The shaft joins a small motor's rotor to its two bearings. Measure heights along the axis from the motor's underside.

The bearings have 2 mm bores and fill −0.6 to 1.9 mm and 7.7 to 10.2 mm. The rotor's hub sits above them. Its blind bore opens at 10.4 mm with a 0.2 mm chamfer, is reamed to 2.00 mm up to 16.1 mm, then drilled 1.85 mm to a flat floor at 16.6 mm. The hub must stay on for good.

Below the lower bearing lies a shim 0.2 mm thick, and a second one fills the gap between the upper bearing and the hub. The rotor may rise 0.1 to 0.2 mm and no more, yet it must come out for repair. On the motor's mount the shaft's lower end stands in a 6.4 mm hole, open below; for repair the motor comes off its mount first.

The worst load is 50 N across the axis at 18.4 mm, from a knock on the propeller. Speed reaches 34,000 rpm, outdoors in damp grass. We use 18,000 a year.

A knock bends the shaft most at the upper bearing: 50 N x 9.45 mm on a 1.99 mm section is about 610 MPa. Soft stainless would stay bent. I take stainless 420, turned from wire, then hardened and ground, which also stands the damp.

The lower length is 1.99 mm, a sliding fit in the bearings. From 10.6 mm up it is 2.02 mm, for a press fit in the hub. The top millimetre is coned to 1.6 mm. That tip enters the chamfered mouth easily and has shrunk to 1.81 mm where the 1.85 mm drilling begins, so it goes home on the flat floor. The floor thus fixes the shaft's height without a gauge.

At the bottom a groove, 1.5 mm in diameter and 0.5 mm wide, takes a standard E-clip 0.4 mm thick. Its lower edge lies at −1.35 mm. With clip and shim in place, 0.15 mm of float remains. Once the motor is off its mount, the clip pulls off sideways for repair.

CAD program (FreeCAD, mm):

```python
"""Motor shaft."""

import FreeCAD as App
import Part
from FreeCAD import Vector

TUBE_TOP = 9.6
FLANGE_T = 0.6
SHIM_T = 0.2
SHAFT_D, SHAFT_END, SHAFT_TOP, SHAFT_CHAMFER = 2, -2.1, 16.6, 0.15
SHAFT_TIP_D, SHAFT_LEAD_IN, END_FLOAT = 1.6, 1, 0.15  # the shaft is pressed home on its tip, which sets the rotor's end float
CLIP_T = 0.4
GROOVE_D = 1.5
GROOVE_W = 0.5
CLIP_Z = -FLANGE_T - END_FLOAT - SHIM_T - CLIP_T
PRESS = 0.02
SLIP = 0.01
ROOF_Z = TUBE_TOP + FLANGE_T + SHIM_T
SHAFT_SEAT_Z = ROOF_Z + 0.2

slip_r = (SHAFT_D - SLIP) / 2
press_r = (SHAFT_D + PRESS) / 2
body_z = SHAFT_END + SHAFT_CHAMFER
lead_in_z = SHAFT_TOP - SHAFT_LEAD_IN

end = Part.makeCone(slip_r - SHAFT_CHAMFER, slip_r, SHAFT_CHAMFER, Vector(0, 0, SHAFT_END))
body = Part.makeCylinder(slip_r, SHAFT_SEAT_Z - body_z, Vector(0, 0, body_z))
seat = Part.makeCylinder(press_r, lead_in_z - SHAFT_SEAT_Z, Vector(0, 0, SHAFT_SEAT_Z))
tip = Part.makeCone(press_r, SHAFT_TIP_D / 2, SHAFT_LEAD_IN, Vector(0, 0, lead_in_z))
shaft = end.multiFuse([body, seat, tip]).removeSplitter()

groove = Part.makeCylinder(SHAFT_D, GROOVE_W, Vector(0, 0, CLIP_Z))
groove = groove.cut(Part.makeCylinder(GROOVE_D / 2, GROOVE_W, Vector(0, 0, CLIP_Z)))

result = shaft.cut(groove)
Part.show(result)
```
